- Job: ground plate under the rear end of a catapult tube. It passes the recoil into the ground.
- Above it: an upright 6 mm aluminium plate, 320 mm long, standing on the centreline. It carries the tube, whose breech is 90 mm across.
- Into the ground: four bought steel stakes, 20 mm in diameter, with 32 mm heads. A sledge must pass the breech, so keep the stakes at least 75 mm from the centreline.
- Loads: 4.5 kN of recoil, rearward and 12 degrees downward; then up to 560 N of lift, held by the stakes.
- Outdoors, on soil and wet grass; carried by hand.
- 20 a year.

The plate must spread the recoil over four stakes and stay light to carry. I cut it by laser from 6 mm 6061-T6, which welds to the aluminium upright, and powder coat it after welding.

It measures 340 x 250 mm, so the 320 mm upright has 10 mm of plate beyond each end for its weld. The stakes stand 280 mm apart lengthwise and 100 mm either side of the centreline, 25 mm further out than the sledge needs to pass the breech. Their holes are 21 mm, for 0.5 mm of play all round.

Shared evenly, the recoil presses each hole with 1.1 kN / (20 x 6) = 9 MPa. In the lift, 280 N a side at 100 mm bends the plate along the upright: 28 N m over 340 x 6² / 6 = 2,040 mm3 gives 14 MPa, low enough beside a weld. The corners have a 15 mm radius so that they don't catch hands.

The model, in build123d:

```python
"""Sole. The origin is on the ground below the tube's front support, 3340 mm ahead of the plate; x points forward, and y = 0 is the centreline."""

from build123d import *

PLATE_T = 6
SOLE_X = (-3680, -3340)
SOLE_W = 250
STAKE_D = 20
STAKE_X = (-3650, -3370)
STAKE_Y = 100
CUT = Mode.SUBTRACT
STAKES = [(x, s * STAKE_Y) for x in STAKE_X for s in (1, -1)]

with BuildPart() as sole:
    with BuildSketch():
        with Locations((sum(SOLE_X) / 2, 0)):
            RectangleRounded(SOLE_X[1] - SOLE_X[0], SOLE_W, 15)
        with Locations(*STAKES):
            Circle(STAKE_D / 2 + 0.5, mode=CUT)
    extrude(amount=PLATE_T)

result = sole.part
```
